Six collector heads run side by side in conductor rails, and this piece keeps them at rail pitch. Datum: the height of the heads' pivot pins.

- Each head has an upright plastic neck 4.8 mm thick, at 14 mm pitch, with its underside at 5 mm. The gap for this piece at a neck is 4.7 mm lengthwise.
- Any head may sit 6 mm lower than the others.
- The heads ride on arms 44 mm long, which rise up to 32° from level. A head 6 mm lower than the others therefore also stands out of their line lengthwise: by 1.4 mm in mid-stroke and by 3.2 mm at the top.
- The piece must hang on the two middle necks. All necks have side grooves 0.6 mm deep, from 6.25 to 13.75 mm.
- It goes on from below and comes off by hand, at about 10 N a head.
- The rails' underside can come down to 17 mm.
- Live parts are close by: insulating and flame retardant. 10,000 a year.

A flat comb, open at the top, lets all six necks drop in. Its slots are 5.1 mm wide, leaving 0.15 mm at each side of a neck, and their floors lie at -1 mm, 6 mm below the necks' undersides.

Only the two middle slots have catches. They stand on fingers 1.5 mm thick, freed by 1.2 mm slits. Each must give way by 0.45 mm over about 8 mm of length, a strain of 1.6 %. That is why the material is unfilled PA6 V0 and not a glass-filled grade. Ramps of 45° on both sides of the catch let it go on and come off again; the pull is to be tested.

The comb is 82 mm long and 4 mm thick at the outer slots, which locate it lengthwise. Between them it is waisted to 2 mm, so the middle necks can stand 1 mm out of line. With the 0.7 mm of play in the gap that makes 1.7 mm at most: enough in mid-stroke, but 1.5 mm short at the top, where the comb can jam and keep shoes off their rails. A comb to suit that gap would have to be 1.5 mm thick throughout, with nothing to spare. So the designer of the shoe holders, whose necks these are, is asked to widen the gap by 2 mm, to 6.7 mm, by moving the cable socket beyond each neck outward. Each head grows by 2 mm at both ends. The play is then 2.7 mm, and a middle neck can stand 3.7 mm out of line, 0.5 mm more than it must. The comb below is meant for this wider gap, and isn't to be made until the holders are changed to give it. It ends at 12.5 mm, clear of the rails. It is moulded flat and gated in the middle of its back.

The part in CadQuery (millimetres):

```python
"""Spacer. A comb that keeps the heads at rail pitch. The holders' necks slide in its slots; only the middle two have catches."""

from math import atan, radians, tan
import cadquery as cq

PITCH = 14
POLES = 6
DRAFT = 1  # degrees, on moulded walls
END_PLAY = 0.3
BLADE = 4.8
SPACER_T = 4
SPACER_L = 82
SPACER_FROM = -6.5
SPACER_TO = 12.5
SPACER_R = 0.6
NECK_Z, FLOAT = 5, 6  # poles may differ in height by the wear of a shoe and 1 mm of rail error
WAIST_T, WAIST_L = 2, 54  # room for the lengthwise shift between arms of unlike height, in a gap of 6.7 mm at the necks
CARRIERS, FINGER, SLIT = (3, 4), 1.5, 1.2  # it hangs on the two middle poles
CATCH, CATCH_Z, CATCH_LAND, RAMP = 0.45, 7, 0.6, 45


def both_sides(half):
    return half + [(-u, v) for u, v in half[::-1]]


ROWS = [(i - (POLES - 1) / 2) * PITCH for i in range(POLES)]

side, tip, floor = (BLADE + END_PLAY) / 2, BLADE / 2 - CATCH, NECK_Z - FLOAT
foot = CATCH_LAND / 2 + (side - tip) / tan(radians(RAMP))
widening = SPACER_T / 2 * tan(radians(DRAFT))  # of each slot wall, from mid-plane to face


def slot(grow, catches):
    """Outline of a neck slot with its walls moved out by grow; it runs on past the top edge."""
    ramp_shift = grow * tan(radians(RAMP) / 2)
    mouth_shift = grow * tan(atan(0.5) / 2)
    land, base = CATCH_LAND / 2 - ramp_shift, foot - ramp_shift
    catch = [
        (side + grow, CATCH_Z - base),
        (tip + grow, CATCH_Z - land),
        (tip + grow, CATCH_Z + land),
        (side + grow, CATCH_Z + base),
    ]
    mouth = [
        (side + grow, SPACER_TO - 1 - mouth_shift),
        (side + grow + 1, SPACER_TO + 1 - mouth_shift),
    ]
    return both_sides([(side + grow, floor - grow), *(catch if catches else []), *mouth])


def slit(grow):
    return both_sides([(SLIT / 2 + grow, floor - grow), (SLIT / 2 + grow, SPACER_TO + 1)])


def drafted(inner, outer, y):
    """Cutter at row position y, from the mid-plane to the face of the spacer."""
    return (
        cq.Workplane("YZ")
        .polyline(inner).close()
        .workplane(offset=SPACER_T / 2)
        .polyline(outer).close()
        .loft(ruled=True, combine=False)
        .translate((0, y, 0))
    )


# one half of the thickness
plate = cq.Sketch().rect(SPACER_L, SPACER_TO - SPACER_FROM).vertices().fillet(SPACER_R)
half = (
    cq.Workplane("YZ", origin=(0, 0, (SPACER_FROM + SPACER_TO) / 2))
    .placeSketch(plate)
    .extrude(SPACER_T / 2, taper=DRAFT)
)
for n, y in enumerate(ROWS, 1):
    half = half.cut(drafted(slot(0, n in CARRIERS), slot(widening, n in CARRIERS), y))
    if n in CARRIERS:  # the catches stand on springy fingers
        for shift in (-1, 1):
            half = half.cut(drafted(slit(0), slit(widening), y + shift * (side + FINGER + SLIT / 2)))

# waist
waist = (
    cq.Workplane("XY")
    .polyline([
        (SPACER_T / 2, ROWS[0]),
        (WAIST_T / 2, -WAIST_L / 2),
        (WAIST_T / 2, WAIST_L / 2),
        (SPACER_T / 2, ROWS[-1]),
    ])
    .close()
    .extrude(SPACER_TO + 1, both=True)
)
half = half.cut(waist)

result = half.mirror("YZ", union=True)
```
